Two levelling rods of a palletizing arm meet at the elbow, and this crank passes the motion from one to the other. From its pivot, the front rod's pin lies 205 mm away at 54° above the forward horizontal, and the rear rod's 265 mm away at 28° above the rearward one. Measured outward from the rods' plane, both pins seat at 25 mm, each with a 50 mm flange, a 16 x 7 mm spigot and three M6 threads on a 38 mm circle; two 6005 bearings (47 mm outside) lie between 14 and 51 mm, under a 70 mm cap with three M4 screws on a 58 mm circle, seated at 57 mm. Two M6 plugs, 8 mm long, go into the hub's side at 29 and 46 mm, 42° below the forward horizontal, and two M4 holes in the front arm, 77 mm ahead of the pivot and 156 mm above it, and 91 mm ahead and 133 mm above, are for cable clips. A 34 mm cable conduit crosses the crank about 90 mm above the pivot and 20 mm behind it, some 30° off square to the plate, and sways as the arm moves. Each rod exerts about 0.5 kN while the load is held still and 4 kN if the arm is run onto its stop. We build 300 a year.

The crank rides on the elbow, where the shoulder has to carry it, so it is aluminium. At 300 a year an A356 sand casting gives a rim and windows without milling them. It is cast flat, with the parting in mid-plate.

The rods pull 39 mm beside the plate's middle and so twist it as well as bend it. A 24 mm thick rim therefore runs round a 12 mm web. Two windows lighten the arms. A third, 96 mm across and centred 90 mm above the pivot, lets the conduit through; it runs behind the window's centre and aslant, so it has about 20 mm to sway at the rear and 40 mm in front.

Each pin has a 64 mm boss, 28 mm thick, with a bored spigot seat and counterbored holes, so its screws go in from the outer face. The 74 mm hub takes both bearings in one 47 mm bore from the cap's side, against a 6 mm lip. Both pin seats are bored in one clamping and the bearings' bore in the next; the distances between the three decide how level the hand stays.

CAD program (CadQuery, mm):

```python
"""Bell crank. The pivot's axis is x = y = 0; x points forward, y up and z outward, and the rods' plane is z = 105."""

import math
import cadquery as cq

DRAFT = 1.5
LEAD_IN = 0.5
PITCH = {3: 0.5, 4: 0.7, 5: 0.8, 6: 1.0, 8: 1.25, 10: 1.5, 12: 1.75, 14: 2.0}
CLEAR = {3: 3.4, 4: 4.5, 5: 5.5, 6: 6.6, 8: 9, 10: 11, 14: 15.5}


def polar(radius, angle, about=(0, 0)):
    return about[0] + radius * math.cos(math.radians(angle)), about[1] + radius * math.sin(math.radians(angle))


def circle_of(count, diameter, first=0, about=(0, 0)):
    return [polar(diameter / 2, first + 360 * k / count, about) for k in range(count)]


REAR_ARM = polar(265, 152)
FRONT_ARM = polar(205, 54)
PIVOT_BEARING_OUTSIDE = 47
FILL_PLUG = 6
PLATE_MID, RIM_HALF, WEB_HALF, WINDOW_EDGE = 144, 12, 6, 1
PIN_BOSS_R, PIN_BOSS = 32, (130, 158)
PIN_DISH_R, PIN_DISH = 26, 156
PIN_SPIGOT_D, PIN_SPIGOT = 16, 7
PIN_SCREWS = circle_of(3, 38, 90)
CRANK_HUB_R, CRANK_HUB, CRANK_LIP = 37, (113, 162), 6
CRANK_EYE, CRANK_EYE_R = (-11, 90), 48
CRANK_REAR_WINDOW = [(-186, 130, 5), (-77, 131, 8), [-86, 97], (-81, 55, 6), [-132, 86], (-187, 103, 5)]
CRANK_FRONT_WINDOW = [(32, 149, 5), (67, 158, 3), [71, 138], (88, 126, 3), [78, 106], (63, 82, 7), [54, 119]]
CRANK_CLIP_HOLES, CRANK_CLIP_BOSS = [(77, 156), (91, 133)], (17, 10)
CRANK_PLUG_ANGLE, CRANK_PLUG_DEPTHS = -42, (134, 151)
CRANK_PLUG_SIDE = cq.Plane(
    origin=(*polar(CRANK_HUB_R, CRANK_PLUG_ANGLE), 0), xDir=(0, 0, 1), normal=(*polar(1, CRANK_PLUG_ANGLE), 0)
)
CRANK_PLUGS = [(depth, 0) for depth in CRANK_PLUG_DEPTHS]
CAP_SCREWS = circle_of(3, 58)


def outline(*steps):
    """A closed face. A step is a corner (x, y), a rounded corner (x, y, radius), or [x, y], a point on an arc between its neighbours."""
    if sum(a[0] * b[1] - a[1] * b[0] for a, b in zip(steps, steps[1:] + steps[:1])) < 0:
        steps = steps[:1] + steps[:0:-1]
    path = cq.Workplane("XY").moveTo(*steps[0][:2])
    for k, step in enumerate(steps):
        after, beyond = steps[(k + 1) % len(steps)], steps[(k + 2) % len(steps)]
        if isinstance(after, list):
            path = path.threePointArc(tuple(after), beyond[:2])
        elif isinstance(step, tuple):
            path = path.lineTo(*after[:2])
    face = cq.Face.makeFromWires(path.wire().val())
    for x, y, radius in (step for step in steps if len(step) == 3):
        corner = min(face.Vertices(), key=lambda vertex: math.dist(vertex.toTuple(), (x, y, 0)))
        face = face.fillet2D(radius, [corner])
    return face


def disc(diameter, at=(0, 0)):
    return cq.Face.makeFromWires(cq.Wire.makeCircle(diameter / 2, cq.Vector(*at, 0), cq.Vector(0, 0, 1)))


def rods(diameter, spots, start, end, plane="XY"):
    """Cylinders between two heights over the plane."""
    return cq.Workplane(plane).workplane(offset=start).pushPoints(spots).circle(diameter / 2).extrude(end - start)


def drafted(face, start, *ends, edge=0, taper=DRAFT):
    """The face at the height start, narrowing by the draft toward each end, whose rim is rounded by edge."""
    whole = cq.Workplane("XY")
    for end in ends:
        half = cq.Workplane("XY").newObject([face]).extrude(abs(end - start), taper=taper)
        if edge:
            half = half.faces(">Z").edges().fillet(edge)
        if end < start:
            half = half.mirror("XY")
        whole = whole.union(half.translate((0, 0, start)))
    return whole


def turned(profile, at=(0, 0)):
    """Revolves a profile of (radius, height) about the vertical through a spot."""
    return cq.Workplane("XZ", origin=(*at, 0)).polyline(profile).close().revolve(360, (0, 0), (0, 1))


def seat(diameter, mouth, floor, at=(0, 0)):
    """A bore with a lead-in chamfer at its mouth."""
    r = diameter / 2
    return turned([(0, mouth), (r + LEAD_IN, mouth), (r, mouth + math.copysign(LEAD_IN, floor - mouth)), (r, floor), (0, floor)], at)


def tap_drill_depth(size, depth):
    return depth + math.ceil(3 * PITCH[size])


def tapped(size, spots, mouth, depth):
    """Blind tapped holes; depth is signed along z, and the tap drill goes three pitches further."""
    drill_depth = math.copysign(tap_drill_depth(size, abs(depth)), depth)
    return rods(size, spots, mouth, mouth + depth).union(rods(size - PITCH[size], spots, mouth, mouth + drill_depth))


def cast_bore(diameter, at, parting, start, end):
    """A hole that the pattern leaves, narrowest at the parting."""
    flare = lambda height: (diameter / 2 + abs(height - parting) * math.tan(math.radians(DRAFT)), height)
    return turned([(0, start), flare(start), flare(parting), flare(end), (0, end)], at)


def openwork(shape, panel, windows):
    """A plate with a raised rim round a sunk panel on both faces, and windows through its web."""
    plate = drafted(shape, PLATE_MID, PLATE_MID - RIM_HALF, PLATE_MID + RIM_HALF, edge=3, taper=3)
    for side in (-1, 1):
        plate = plate.cut(drafted(panel, PLATE_MID + side * RIM_HALF, PLATE_MID + side * WEB_HALF, edge=3, taper=20))
        for window in windows:
            plate = plate.cut(drafted(window, PLATE_MID + side * (WEB_HALF + 1), PLATE_MID, taper=6))
    web = plate.faces("|Z").filter(lambda face: math.isclose(abs(face.Center().z - PLATE_MID), WEB_HALF, abs_tol=0.01))
    rims = [edge for face in web.vals() for wire in face.innerWires() for edge in wire.Edges()]
    return plate.newObject(rims).fillet(WINDOW_EDGE)


def pin_boss(body, at):
    """A round boss for a rod pin, dished on its outer face, with stock on its inner one."""
    return (
        body.union(drafted(disc(2 * PIN_BOSS_R, at), PLATE_MID, PIN_BOSS[1], edge=2.5, taper=3))
        .union(drafted(disc(2 * PIN_BOSS_R, at), PLATE_MID, PIN_BOSS[0] - 2, taper=3))
        .cut(drafted(disc(2 * PIN_DISH_R + 2, at), PIN_BOSS[1], PIN_DISH, taper=30))
    )


def pin_seat(body, at):
    """The face, the spigot's bore and three counterbored screw holes for a rod pin."""
    screws = [(at[0] + x, at[1] + y) for x, y in PIN_SCREWS]
    return (
        body.cut(rods(2 * PIN_BOSS_R + 4, [at], PIN_BOSS[0] - 2, PIN_BOSS[0]))
        .cut(seat(PIN_SPIGOT_D, PIN_BOSS[0], PIN_BOSS[0] + PIN_SPIGOT + 3, at))
        .cut(rods(4, [at], *PIN_BOSS))
        .cut(rods(CLEAR[6], screws, *PIN_BOSS))
        .cut(rods(11, screws, PIN_DISH - 6, PIN_BOSS[1]))
    )


def crank_casting():
    rear, front, hub = ([(*polar(radius - 1, angle, about), 6) for angle in angles] for about, radius, angles in
                        ((REAR_ARM, PIN_BOSS_R, (-105, 100)), (FRONT_ARM, PIN_BOSS_R, (95, -25)), ((0, 0), CRANK_HUB_R, (-35, 235))))
    shape = outline(*rear, [-60, 155], *front, [81, 66], *hub, [-124, 57])
    panel = outline((-203, 143, 5), [-60, 146], (97, 181, 5), (123, 138, 5), [73, 70], (33, 6, 5), (-24, -4, 5), [-120, 65], (-203, 97, 5))
    casting = openwork(shape, panel, [outline(*CRANK_REAR_WINDOW), outline(*CRANK_FRONT_WINDOW), disc(2 * CRANK_EYE_R, CRANK_EYE)])
    casting = pin_boss(casting, REAR_ARM)
    for spot in CRANK_CLIP_HOLES:
        casting = casting.union(
            drafted(disc(CRANK_CLIP_BOSS[0], spot), PLATE_MID, *(PLATE_MID + side * CRANK_CLIP_BOSS[1] for side in (-1, 1)), edge=2, taper=3)
        )
    casting = pin_boss(casting, FRONT_ARM)
    return (
        casting.union(drafted(disc(2 * CRANK_HUB_R), PLATE_MID, CRANK_HUB[0] - 2, CRANK_HUB[1] + 2))
        .cut(cast_bore(PIVOT_BEARING_OUTSIDE - 12, (0, 0), PLATE_MID, CRANK_HUB[0] - 2, CRANK_HUB[1] + 2))
    )


crank = crank_casting()
crank = pin_seat(crank, REAR_ARM)
crank = pin_seat(crank, FRONT_ARM)
crank = (
    crank.cut(rods(2 * CRANK_HUB_R + 4, [(0, 0)], CRANK_HUB[0] - 2, CRANK_HUB[0]))
    .cut(rods(2 * CRANK_HUB_R + 4, [(0, 0)], CRANK_HUB[1], CRANK_HUB[1] + 2))
    .cut(seat(PIVOT_BEARING_OUTSIDE, CRANK_HUB[1], CRANK_HUB[0] + CRANK_LIP))
    .cut(rods(PIVOT_BEARING_OUTSIDE - 6, [(0, 0)], *CRANK_HUB))
    .cut(tapped(4, CAP_SCREWS, CRANK_HUB[1], -10))
    .cut(rods(4, CRANK_CLIP_HOLES, *PIN_BOSS))
    .cut(rods(FILL_PLUG, CRANK_PLUGS, 1, PIVOT_BEARING_OUTSIDE / 2 - CRANK_HUB_R - 1, CRANK_PLUG_SIDE))
)

result = crank
```
